Wanted: the last gear in the drive of a robot vacuum's side brush. It sits on the brush's steel spindle and must turn it at 150 rpm from a pinion at 425 rpm.

The pinion is nylon, with 12 teeth of module 0.6 and 20°, shifted outward by 0.3 module. Its axis is 13.8 mm from the spindle's.

Heights are from the top of the spindle's collar. The collar is 9.94 mm across and 1 mm thick. Above it the spindle is 7.94 mm, knurled, and ends at 4.05. The case's floor is at −1.05, and another gear passes overhead at 4.55. The pinion's teeth cover −0.75 to 4.55.

Torque is 0.035 N m in normal use and 0.15 N m when the brush jams. The closed case gets a little grease at most. Two per robot make 600,000 a year.

The centre distance settles the teeth: 13.8 = 0.6 × (12 + z) / 2, so z = 34, which also gives the speed wanted. The pinion is shifted outward by 0.3 module, so this gear is shifted inward by as much and the distance holds.

Acetal runs well against nylon with little grease. Injection moulding forms teeth and bore together.

The gear is 4.6 mm thick, from −0.55 to 4.05, and clears the floor and the gear above by 0.5 mm each. A jam loads its teeth with 150 / 10.2 = 15 N, or 3.2 N per mm of width.

It is pressed down to the collar. A recess of 10.3 mm in its underside lets the teeth reach below the collar's top, for more width. The bore is 7.9 mm with a chamfered mouth, and the knurl bites into it.

A ring groove in the top separates hub from rim and leaves a 2.2 mm web, so there is no thick lump to sink and pull the teeth out of round.

The part in CadQuery (millimetres):

```python
"""Spindle gear. It is pressed down to the spindle's collar, whose top is at z = 22.05; z = 0 is the floor that the robot stands on."""

import math
import cadquery as cq

WALL = 2.0
PRESS = 0.04  # interference of shafts and axles in plastic, before their knurls, which add 0.15
COARSE = 0.6
SHIFT = 0.3
BACKLASH = 0.06
SPINDLE_TEETH = 34
LAYERS, STACK = ((0.4, 3.4), (3.8, 7.1), (7.6, 12.2)), 12.7  # measured from the motor's wall
LEAD_IN = 0.3
RECESS_Z = 17
SIDE_CASE_Z = RECESS_Z + WALL
SIDE_LID_Z = SIDE_CASE_Z + WALL + STACK
SPINDLE_BUSH = (8, 11, 6)
SPINDLE_D, SPINDLE_COLLAR = SPINDLE_BUSH[0] - 0.06, (SIDE_CASE_Z + WALL + 0.05, SIDE_CASE_Z + WALL + 1.05)


def polar(r, angle):
    return r * math.cos(math.radians(angle)), r * math.sin(math.radians(angle))


def teeth(module, count, z):
    """Involute teeth of 20 degrees; the first lies on +x."""
    shift, angle = -SHIFT, math.radians(20)
    pitch, involute = module * count / 2, lambda a: math.tan(a) - a
    base, root, tip = pitch * math.cos(angle), pitch - module * (1.25 - shift), pitch + module * (0.95 + shift)
    thick = module * (math.pi / 2 + 2 * shift * math.tan(angle)) - BACKLASH
    half = lambda r: math.degrees(thick / (2 * pitch) + involute(angle) - involute(math.acos(min(base / r, 1))))
    middle = (root + tip) / 2
    outline = cq.Workplane("XY", origin=(0, 0, z)).moveTo(*polar(root, half(root) - 360 / count))
    for k in range(count):
        turn = 360 * k / count
        outline = (
            outline.lineTo(*polar(root, turn - half(root)))
            .threePointArc(polar(middle, turn - half(middle)), polar(tip, turn - half(tip)))
            .lineTo(*polar(tip, turn + half(tip)))
            .threePointArc(polar(middle, turn + half(middle)), polar(root, turn + half(root)))
        )
    return outline.close()


def level(z):
    return cq.Workplane("XY", origin=(0, 0, z))


z1, z0 = (SIDE_LID_Z - z for z in LAYERS[2])
collar_top = SPINDLE_COLLAR[1]

gear = teeth(COARSE, SPINDLE_TEETH, z0).extrude(z1 - z0)
gear = gear.cut(level(z0 + 2.2).circle(15.6 / 2).circle(12 / 2).extrude(z1 - z0 - 2.2))
gear = gear.cut(level(z0).circle((SPINDLE_D + 2.4) / 2).extrude(collar_top - z0))
gear = gear.cut(level(z0).circle((SPINDLE_D - PRESS) / 2).extrude(z1 - z0))

# A chamfer at the mouth of the hole
gear = gear.cut(level(collar_top).circle((SPINDLE_D - 0.1) / 2 + LEAD_IN).extrude(2 * LEAD_IN, taper=30))

result = gear
```
